- The undriven side of a fork that swings ±95° about a robot's shoulder. Two a year.
- Datum: swing axis, and the arm's inner face.
- At the axis: a 6801 bearing, 12 x 21 x 5 mm, lies from 1 to 6 mm outward of the inner face. Its inner ring stands on a fixed boss, 14.5 mm across, that rises 1 mm past that face.
- The fixed plate round the boss ends 0.5 mm inside the inner face.
- At the far end: the edge of an 8 mm thick cross plate, centred 60 mm from the axis. It has M4 threads at ±5 mm and 4 mm dowels at ±13 mm, standing out 5 mm.
- On the cross plate's far side, 64 mm from the axis, lies the flat rear face of a motor, 98 mm across. It reaches over the arm's end.
- Load: 800 N at the bearing, across the arm and in its plane, reversing. It comes from 34 N m of roll torque over 43.5 mm between the fork's bearings.
- The arm moves in each stroke, so weight counts.

The 800 N bends the arm in its own plane, which a flat bar resists best through its width. I mill it from 7075-T6 plate, 6 mm thick and 34 mm wide, with a round end about the axis.

The middle does little in this bending. A pocket 1.5 mm deep in each face leaves a 3 mm web between 4 mm rims, and two 10 mm windows go through the web. The weakest section is the row of screw and dowel holes at the cross plate: 800 N x 60 mm / 588 mm³ = 82 MPa.

The bearing is pressed in from outside against a 1 mm lip. The lip's 18.5 mm bore clears the 14.5 mm boss.

At the cross plate the dowels take the moment: 800 x 60 / 26 = 1,850 N each, or about 150 MPa in shear. The two screws only hold the arm on. The dowel holes have 0.02 mm of play, so the arm comes off for service.

The arm ends 63.7 mm from the axis, 0.3 mm short of the motor's rear face. An end at 64 mm would lie level with that face and leave no gap, and an arm milled slightly long wouldn't go onto its dowels. Beyond the dowel holes, 1.7 mm of metal stays.

The model, in OpenSCAD:

```openscad
// Idler arm.

$fn = 96;

CLEAR_4 = 4.5;  // clearance hole of an M4 screw
CORNER = 3.2;  // inside corners, for end mills of 6 and 4
SMALL_CORNER = 2.2;
LEAD = 0.3;  // lead-in chamfer of seats, spigots and dowel holes
DOWEL_D = 4;
TIGHT = 0.02;  // the dowel holes are this much over size
BEARING_TIGHT = 0.01;  // the bearing's press seat (N6) is this much under size
SLIP_HOLE = DOWEL_D + TIGHT;
CASE_L = 38.5;
ROLL_OUT = 102.5;
BASE_T = 8;
FORK_T = 6;
FORK_W = 34;
FORK_SCREW = 5;
FORK_DOWEL = 13;
FORK_L = ROLL_OUT - CASE_L;
FORK_END = FORK_L - 0.3;  // the arm stops short of the motor's rear face, so that it always goes onto its dowels
FORK_POCKET = [15, 53, 26, 1.5];  // pocket: from, to, width, depth
FORK_WINDOWS = [24, 42];
FORK_WINDOW = 10;
FORK_BEARING = [12, 21, 5];  // 6801
FORK_LIP_D = 18.5;

eps = 0.01;


// The room of a hole that goes down from z = 0, with a lead-in chamfer.
module seat_hole(d, depth) {
    rotate_extrude()
        polygon([
            [0, eps],
            [d / 2 + LEAD, eps],
            [d / 2 + LEAD, 0],
            [d / 2, -LEAD],
            [d / 2, -depth],
            [0, -depth]
        ]);
}

module rounded_rectangle(width, height, r) {
    offset(r = r)
        square([width - 2 * r, height - 2 * r], center = true);
}

module arm_profile() {
    difference() {
        union() {
            circle(d = FORK_W);
            translate([-FORK_W / 2, 0])
                square([FORK_W, FORK_END]);
        }
        for (side = [-1, 1])
            translate([side * FORK_SCREW, FORK_L - BASE_T / 2])
                circle(d = CLEAR_4);
        for (y = FORK_WINDOWS)
            translate([0, y])
                rounded_rectangle(FORK_WINDOW, FORK_WINDOW, SMALL_CORNER);
    }
}

// An arm of the fork, FORK_T thick, round about its pivot, with a pocket in each face and two windows.
module fork_arm() {
    start = FORK_POCKET[0];
    end = FORK_POCKET[1];
    width = FORK_POCKET[2];
    depth = FORK_POCKET[3];

    difference() {
        linear_extrude(FORK_T)
            arm_profile();
        for (z = [-eps, FORK_T - depth])
            translate([0, (start + end) / 2, z])
                linear_extrude(depth + eps)
                    rounded_rectangle(width, end - start, CORNER);
        for (side = [-1, 1])
            translate([side * FORK_DOWEL, FORK_L - BASE_T / 2, 0])
                mirror([0, 0, 1])
                    seat_hole(SLIP_HOLE, FORK_T + eps);
    }
}


difference() {
    fork_arm();
    translate([0, 0, FORK_T])
        seat_hole(FORK_BEARING[1] - BEARING_TIGHT, FORK_BEARING[2]);
    translate([0, 0, -eps])
        cylinder(d = FORK_LIP_D, h = FORK_T + 2 * eps);
}
```
